In the three larger joints of a robot arm, a thin tube, 14.99 mm outside and 13 mm inside, turns with the output flange and carries its angle to an encoder; this part fixes the tube to the flange, on the axis. Measured from the flange's outer face, there is a recess 36.4 mm wide and 6.5 mm deep, with three M3 threads on a 28 mm circle in its floor, then a 19 mm bore at least 8.5 mm long with open room beyond. Four wires pass through, held by a rubber grip made for a 13 mm passage, and nothing may stand out past the outer face; loads are only seal friction and the wires' twist, and 4,500 are needed a year.

The tube must run true and turn exactly with the flange, under very little load. That suits a small part turned from 6061 bar, with all its diameters on one axis.

A sleeve 18.94 mm across and 9 mm long centres in the 19 mm bore. Inside it, a 14.96 mm bore grips the 14.99 mm tube with 0.03 mm of interference over 8.4 mm, the sleeve's length less the 0.3 mm chamfers at its mouth and on the tube's end. The sleeve's wall is 2 mm. The tube stops on a step, below which the passage is 13 mm, flush with the tube's own bore, so a connector drawn through doesn't catch and the rubber grip fits both.

The flange is 36 mm across and 3 mm thick, with three 3.4 mm holes. M3 heads are 3 mm high, so in the 6.5 mm recess they end 0.5 mm below the outer face.

The model, in FreeCAD:

```python
"""Large tube hub. z = 0 is its own outer face, 3.5 inside the output flange's outer face; z runs inward, along the sleeve."""

import FreeCAD as App
import Part
from FreeCAD import Vector
from math import cos, radians, sin

CLEAR = {2: 2.4, 2.5: 2.9, 3: 3.4, 4: 4.5, 5: 5.5, 6: 6.6, 8: 9, 10: 11}
LEAD_IN = 0.5
PLAY = 0.06
PRESS = 0.04
HUB_SCREWS = 3


class LargeKit:
    """Sizes of tube, hub and sleeve in the three larger joints"""
    tube_d, tube_wall = 15, 1
    hub_d, hub_t, sleeve_d, sleeve_l, hub_pcd, hub_m = 36, 3, 19, 9, 28, 3


def polar(r, angle):
    return r * cos(radians(angle)), r * sin(radians(angle))


def circle_of(pcd, count, start=0):
    return [polar(pcd / 2, start + 360 * i / count) for i in range(count)]


def broken(corners):
    """An outline in the XZ plane from corners (r, z) and chamfered corners (r, z, chamfer)."""
    points = []
    for before, (r, z, *size), after in zip([corners[-1], *corners], corners, [*corners[1:], corners[0]]):
        here = Vector(r, 0, z)
        points += [here + (Vector(p[0], 0, p[1]) - here).normalize() * size[0] for p in (before, after)] if size else [here]
    return points


def half_section(corners):
    """The face that a round piece is revolved from."""
    points = broken(corners)
    return Part.Face(Part.makePolygon(points + points[:1]))


def hub_screws(k): return circle_of(k.hub_pcd, HUB_SCREWS)


def hub_section(k):
    """The sleeve takes the wire tube, and the passage below it the wires' rubber grip."""
    passage, bore, sleeve = k.tube_d / 2 - k.tube_wall, (k.tube_d - PRESS) / 2, (k.sleeve_d - PLAY) / 2
    return [(passage, 0, LEAD_IN), (k.hub_d / 2, 0, 0.3), (k.hub_d / 2, k.hub_t), (sleeve, k.hub_t),
            (sleeve, k.hub_t + k.sleeve_l, 0.3), (bore, k.hub_t + k.sleeve_l, 0.3), (bore, k.hub_t), (passage, k.hub_t)]


k = LargeKit

part = half_section(hub_section(k)).revolve(Vector(0, 0, 0), Vector(0, 0, 1), 360)
for x, y in hub_screws(k):
    part = part.cut(Part.makeCylinder(CLEAR[k.hub_m] / 2, k.hub_t + 2, Vector(x, y, -1)))

result = part
Part.show(result)
```
